Small driven wheel for a toy that also climbs walls, so every gram counts. Datum: mid plane of the tyre, minus toward the gearbox.

- Axle: steel, 2 mm, knurled where the wheel sits, entering from the gearbox side and ending at +1.3 mm. It is the only fixing and must carry 24 mN·m with the drive stalled, and 75 when a child pushes the toy.
- Gearbox face round the axle at −2.7 mm, and on the gearbox a boss 2.6 mm across that reaches −2.4 mm, its middle 7.9 mm from the axle's. Neither may rub.
- Tyre: silicone, 4 mm wide, 20 mm outside, 16.3 mm inside as moulded. Inside it has a central groove 0.4 mm deep, 2 mm wide at the mouth and 0.6 at the floor. It goes on by hand, without glue, and must not walk off when the toy steers.
- Tyre load 1.5 N on a wall, 7.5 N sideways to the axle by hand.
- 200,000 a year.

Nylon is tough enough to hold a press fit, and this shape moulds in a plain two-part tool, parted at the middle of the rim.

The rim is 16.8 mm across, so the 16.3 mm tyre sits stretched by 3 %. A bead 0.4 mm high fills the tyre's groove and keeps it from walking off sideways. The parting line and the gate lie on that bead, where the tyre hides them.

Rim and web are 0.7 mm thick, and five 4 mm holes lighten the web. The hub is 3.8 mm across and starts at −2.5 mm, which leaves 0.2 to the gearbox; the rim's edge, at −2 mm, passes the boss with 0.4. Its bore of 1.92 is 3.8 mm deep and grips the 2 mm axle over about 3.5 mm, the rest being lead-in and the axle's chamfer. On a smooth axle that would hold about 40 mN·m once the nylon has relaxed (7.4 MPa, friction 0.25): enough for the stalled drive, but not for a child's push. The knurl has to carry the other 35, which is 10 N on each millimetre of the seat, so it must not be left off. The bore is blind, so pressing the wheel home on its floor sets the track without a gauge.

The model, in CadQuery:

```python
"""Wheel."""

import cadquery as cq

THIN = 0.7
PLAY = 0.2  # between moulded faces that run on each other
GRIP = 0.08
WHEEL_W = 4
TRACK = 57
SPLIT_X = 21.4
CASE_DEPTH = 3.3
CASE_WALL = 0.7
BEARING_BOSS = 0.4
CASE_TOP = CASE_DEPTH + CASE_WALL
AXLE_X = 17.3
HUB_D = 3.8
WHEEL_SEAT_D = 2
AXLE_L = 12.5
WHEEL_HUB_X = SPLIT_X + CASE_TOP + BEARING_BOSS + PLAY
RIM_D = 16.8
TYRE_BEAD = 0.4
BEAD_W = 0.6
WEB_HOLES = 5
WEB_HOLE_D = 4


def turned(profile):
    """An (r, z) profile turned about an upright axis."""
    return cq.Workplane("XZ").polyline(profile).close().revolve(360, (0, 0), (0, 1))


def press_bore(d, z0, z1, grip=GRIP, lead=0.2):
    """A bore that grips a shaft of d, with its lead-in at z0."""
    r = (d - grip) / 2
    return turned([(0, z0), (r + lead, z0), (r, z0 + lead), (r, z1), (0, z1)])


def make_wheel():
    """Hub, pierced web and rim, with a bead that keeps the tyre on. The axle is pressed home in the blind bore."""
    r, w, hub = RIM_D / 2, WHEEL_W / 2, WHEEL_HUB_X - TRACK / 2
    wheel = turned([
        (0, hub), (HUB_D / 2, hub), (HUB_D / 2 + 0.05, -THIN / 2), (r - THIN - 0.03, -THIN / 2),
        (r - THIN, -w), (r - PLAY, -w), (r, PLAY - w), (r, -1), (r + TYRE_BEAD, -BEAD_W / 2),
        (r + TYRE_BEAD, BEAD_W / 2), (r, 1), (r, w - PLAY), (r - PLAY, w), (r - THIN, w),
        (r - THIN - 0.03, THIN / 2), (HUB_D / 2 + 0.05, THIN / 2), (HUB_D / 2, w), (0, w),
    ])
    web_holes = (
        cq.Workplane("XY")
        .polarArray((HUB_D / 2 + r - THIN) / 2, 0, 360, WEB_HOLES)
        .circle(WEB_HOLE_D / 2)
        .extrude(THIN, both=True)
    )
    return wheel.cut(web_holes).cut(press_bore(WHEEL_SEAT_D, hub, AXLE_X + AXLE_L - TRACK / 2))


result = make_wheel()
```
